A fixed screen stands on the top bar of an airport baggage cart, and this part holds it there. Take the middle of the bar's level top as datum; the bar reaches 25 mm ahead of it and 27 mm behind. Four M5 screws come up through the bar at ±22 mm across, 7 mm behind and 13 mm ahead, and stand 7 mm out of it. A cable comes up 3 mm ahead in a 12 mm snap bush, which stands 9 mm out of the bar and is 12.8 mm wide over its snaps. The screen's flat back is at 48° to the bar, top edge forward. Its 75 x 75 mm pattern of M4 screws is centred 10.7 mm ahead and 44.7 mm up, and they reach 6.6 mm into the part. The cable enters the screen 21 mm below that centre, along its back. Someone may push on the screen's side edge with 150 N, 162 mm from the middle. It stands in rain; 3,000 a year.

Between a level bar and a back at 48°, the natural shape is a hollow wedge. It is 104 x 110 mm where it meets the screen, which leaves metal all round the 75 mm pattern, and it is open on that side. The screen closes it, the cable runs inside, and the die's core draws straight out.

The side push gives 150 N × 162 mm = 24 N m. Shared by two screws 75 mm away from the other pair, that is 160 N on each M4 thread.

A380 is die cast with 3 mm walls and a 6.5 mm floor, so the M5 threads run through more than one diameter of metal. The M4 threads sit in 9 mm bosses, tied to the side walls by ribs and cored from both ends to avoid thick spots. A 14 mm hole clears the cable's bush. Walls lean 2°, and the casting is drilled, tapped and powder coated.

The model, in CadQuery:

```python
"""Neck, drawn in the axes of the screen (the head): x across, y up its slope, z out of its glass.

The screen's back is z = -31, and the middle of the bar's top lies at (0, 72.6, -53.0).
UPRIGHT_Y and TOP_Z place that point in the cart's own level axes, and HEAD leads from one to the other.
"""

import math
import cadquery as cq

SIDES = (-1, 1)
DOWN = cq.Vector(0, 0, -1)
UPRIGHT_Y = 105
PANEL_T = 3
POST_D = 44
TOP_Z = 899
BUSH_D = 12
LEAN, HEAD_Y, HEAD_Z = 42, 17, 880.5
HEAD = cq.Location((0, HEAD_Y, HEAD_Z), (1, 0, 0), 90 - LEAN)
HEAD_T = 31
VESA_Y, VESA = 113, 75  # VESA 75 pattern, M4
VESA_HOLES = [(s * VESA / 2, VESA_Y + t * VESA / 2) for s in SIDES for t in SIDES]
NECK_W, NECK_L, NECK_SCREWS = 104, 110, [(s * 22, UPRIGHT_Y + y) for s in SIDES for y in (-7, 13)]
TAP_DRILL = {4: 3.3, 5: 4.2}


def tan(degrees):
    return math.tan(math.radians(degrees))


def peg(x, y, d, z0, z1, draft):
    """A round boss or pin from z0 down to z1, narrowing by the draft."""
    high = z0 - z1
    cone = cq.Solid.makeCone(d / 2, d / 2 - high * tan(draft), high, cq.Vector(x, y, z0), DOWN)
    return cq.Workplane(obj=cone)


def rib(x, y, width, length, z0, z1, draft):
    """A rectangular rib from z0 down to z1, narrowing by the draft."""
    by = (z0 - z1) * tan(draft)
    return (
        cq.Workplane("XY", origin=(x, y, z0))
        .rect(width, length)
        .workplane(offset=z1 - z0)
        .rect(width - 2 * by, length - 2 * by)
        .loft(ruled=True)
    )


def turned(section, at, way):
    """A half section (r, z), revolved about z and set at a hole that is driven along way."""
    tool = cq.Workplane("XZ").polyline(section).close().revolve(360, (0, 0, 0), (0, 1, 0))
    place = cq.Location(cq.Plane(origin=at, normal=way * -1))
    return cq.Workplane(obj=tool.val().moved(place))


def drilled(at, way, d, depth):
    """A drilled hole; its depth counts to the drill's tip."""
    r = d / 2
    return turned([(0, 0.3), (r, 0.3), (r, 0.6 * r - depth), (0, -depth)], at, way)


def tapped(at, way, size, thread):
    r, depth = TAP_DRILL[size] / 2, thread + round(0.55 * size, 1)
    section = [
        (0, 0.3),
        (size / 2, 0.3),
        (size / 2, -thread),
        (r, -thread),
        (r, 0.6 * r - depth),
        (0, -depth),
    ]
    return turned(section, at, way)


UPRIGHT_HALF = POST_D / 2 + PANEL_T


def in_head(*point):
    return cq.Vector(*(HEAD.inverse * cq.Location(point)).toTuple()[0])


UP = in_head(0, 0, 1) - in_head(0, 0, 0)


def neck_body(wall, floor):
    # A wedge between the top bar and the back of the head
    _, crest_y, crest_z = (HEAD * cq.Location((0, VESA_Y + NECK_L / 2, -HEAD_T - 12))).toTuple()[0]
    toe = UPRIGHT_Y + UPRIGHT_HALF - 2
    lean = (crest_y - toe) / (crest_z - TOP_Z)
    corners = [
        in_head(0, y, z)
        for y, z in [
            (0, TOP_Z + floor),
            (toe - 1.1 * wall + floor * lean, TOP_Z + floor),
            (toe - 1.1 * wall + 150 * lean, TOP_Z + 150),
            (0, TOP_Z + 150),
        ]
    ]
    side = cq.Workplane("YZ").polyline([(p.y, p.z) for p in corners]).close().extrude(400, both=True)

    z0, z1 = -HEAD_T + (1 if wall else 0), -100

    def section(by):
        return cq.Sketch().rect(NECK_W - 2 * by, NECK_L - 2 * by).vertices().fillet(10 - by)

    return (
        cq.Workplane("XY", origin=(0, VESA_Y, z0))
        .placeSketch(
            section(wall),
            section(wall + (z0 - z1) * tan(2)).moved(cq.Location((0, 0, z1 - z0))),
        )
        .loft(ruled=True)
        .intersect(side)
    )


NECK_FLOOR, NECK_WELL = 6.5, -HEAD_T - 14
NECK_HOLES = [
    *[tapped(cq.Vector(x, y, -HEAD_T), DOWN, 4, 10) for x, y in VESA_HOLES],
    *[tapped(in_head(x, y, TOP_Z), UP, 5, 9) for x, y in NECK_SCREWS],
    drilled(in_head(0, UPRIGHT_Y + 3, TOP_Z), UP, BUSH_D + 2, 13),
]


def neck_casting():
    neck = neck_body(0, 0).cut(neck_body(3, NECK_FLOOR))
    inside = neck_body(1, 1)
    for x, y in VESA_HOLES:
        neck = neck.union(peg(x, y, 9, -HEAD_T, -75, -1.5).intersect(inside))
        neck = neck.union(rib(math.copysign(45, x), y, 13, 2.5, -HEAD_T - 1, -75, -1).intersect(inside))
    for x, y in VESA_HOLES:  # cored from both ends
        neck = neck.cut(peg(x, y, 3, -HEAD_T + 1, -HEAD_T - 9, 2))
        neck = neck.cut(peg(x, y, 4.6, NECK_WELL, -80, -2))
    return neck


neck = neck_casting()
for hole in NECK_HOLES:
    neck = neck.cut(hole)

result = neck
```
